- Closes the roof of a palm-size toy quadcopter, over its battery. Indoor use, with falls from 1 m.
- Datum: the flat seat on the shell below, z = 0, at the drone's centre, nose toward -x.
- The seat is about 32 mm long and 19 mm wide, rounded at nose and tail. From x = -14.2 to -14.9 it slopes down to z = -1.1, and stays there to the nose.
- An opening in the seat, 19 x 13.6 mm and centred, can be used to locate the part. Between x = -4.5 and 4.5 the seat is also cut away out to both flanks.
- A moulding stub at x = 12, y = 3 must be cleared: up to 2 mm across and just under 0.5 mm high.
- The battery's top lies at z = -2 and may swell upward.
- Propeller blades sweep overhead from about z = 6.
- It isn't opened for service. 100,000 a year.

Since the cover never has to come off, it needs no clips: it is cemented to the seat, and two ribs locate it. They reach 0.8 mm into the opening and stand about 0.2 mm clear of its ends, so the cover drops in without forcing.

It is moulded in ABS. The top is curved both ways, with radii of 210 mm along and 110 mm across, and rises to 1.7 mm above the seat, well under the blades. Over the opening the underside is hollowed to leave a roof of about 1.1 mm, which also gives the battery more height to swell. The rim stays solid and gives the cement a broad land.

The front edge follows the seat's step down. A pocket 2.2 mm across and 0.5 mm deep passes over the moulding stub, so the cover lies flat without the stub being trimmed flush. All faces release straight up or down.

The model, in CadQuery:

```python
"""Canopy, drawn at its height in the drone: the seat, z = 0 in the brief, is at z = 23.4 here."""

import cadquery as cq

ARM = 36
BOARD_Z, BOARD_T = 11.6, 0.8
DECK = BOARD_Z + BOARD_T
WALL = 1.0
RIM = (19.2, (16.6, 9.7), (9.0, 10.5), (7.0, 12.3), (16.4, 9.7), 17.4)
SEAM_Z, SEAM_STEP = 23.4, (-14.2, 1.1)  # the canopy's seam steps down at the nose: where, and how far
UPPER_ROWS = [(DECK, *RIM),
              (17.6, 18.4, (16.1, 9.6), (8.9, 10.4), (7.0, 12.0), (15.9, 9.6), 16.9),
              (20.7, 17.4, (15.8, 9.5), (8.7, 10.2), (6.4, 10.9), (15.4, 9.5), 16.4),
              (SEAM_Z, 16.2, (15.2, 8.1), (6.4, 9.0), (5.4, 9.5), (14.0, 8.2), 15.2),
              (25.4, 14.4, (13.6, 7.3), (5.8, 8.3), (4.8, 8.7), (12.9, 7.5), 14.0)]
CROWN_Z, CROWN_ALONG, CROWN_ACROSS = 25.1, 210, 110
BAY = (19, 13.6)
CANOPY_RIB = 0.8  # how far the canopy's two ribs reach into the upper shell's opening, whose size is BAY
GATE_AT, GATE_RELIEF = (12, 3), (2.2, 0.5)  # the upper shell's gate, and its relief in the canopy


def plan(nose, front, root, cheek, rear, tail):
    """The body seen from above: a round nose and tail, and a cheek on each flank."""
    half = [(-front[0], front[1]), (-root[0], root[1]), (-cheek[0], cheek[1]), cheek, root, rear]
    other = [(x, -y) for x, y in reversed(half)]
    return (
        cq.Workplane("XY")
        .polyline(half)
        .threePointArc((tail, 0), other[0])
        .polyline(other[1:], includeCurrent=True)
        .threePointArc((-nose, 0), half[0])
        .wire()
    )


def hull(rows):
    """The faceted body through its rows."""
    wires = [plan(*row).val().translate(cq.Vector(0, 0, z)) for z, *row in rows]
    return cq.Workplane(obj=cq.Solid.makeLoft(wires, True))


def side_prism(points, half_width):
    """An outline in x and z, as wide as given to both sides."""
    return cq.Workplane("XZ").polyline(points).close().extrude(half_width, both=True)


def tapered(x, y, length, width, z0, z1, angle):
    """A block that narrows from z0 toward z1."""
    base = cq.Plane(origin=(x, y, z0), xDir=(1, 0, 0), normal=(0, 0, z1 - z0))
    return cq.Workplane(base).rect(length, width).extrude(abs(z1 - z0), taper=angle)


def above_seam(reach=20):
    x, z, step = SEAM_STEP[0], SEAM_Z, SEAM_STEP[1]
    return side_prism([(-ARM, z - step), (x - 0.7, z - step), (x, z), (ARM, z), (ARM, z + reach), (-ARM, z + reach)], ARM)


def crown(drop=0.0):
    """All that lies under the canopy's doubly curved top."""
    top, half = CROWN_Z - drop, RIM[3][1]
    edge = top - half ** 2 / (2 * CROWN_ACROSS)
    centre = top - CROWN_ALONG
    return (
        cq.Workplane("YZ")
        .moveTo(-half, edge)
        .threePointArc((0, top), (half, edge))
        .lineTo(half, DECK)
        .lineTo(-half, DECK)
        .close()
        .revolve(12, (0, centre), (1, centre))
        .rotate((0, 0, centre), (0, 1, centre), -6)
    )


hollow = tapered(0, 0, BAY[0] - 2 * WALL - 0.3, BAY[1], SEAM_Z - 1, CROWN_Z, 10).intersect(crown(WALL + 0.1))

canopy = hull(UPPER_ROWS[2:]).intersect(above_seam()).intersect(crown()).cut(hollow)
for end in (1, -1):
    canopy = canopy.union(
        tapered(end * (BAY[0] / 2 - WALL / 2 - 0.25), 0, WALL + 0.1, BAY[1] - 0.3, SEAM_Z, SEAM_Z - CANOPY_RIB, 5)
    )
canopy = canopy.cut(
    cq.Workplane(obj=cq.Solid.makeCone(GATE_RELIEF[0] / 2, GATE_RELIEF[0] / 2 - 0.1, GATE_RELIEF[1], cq.Vector(*GATE_AT, SEAM_Z)))
)

result = canopy
```
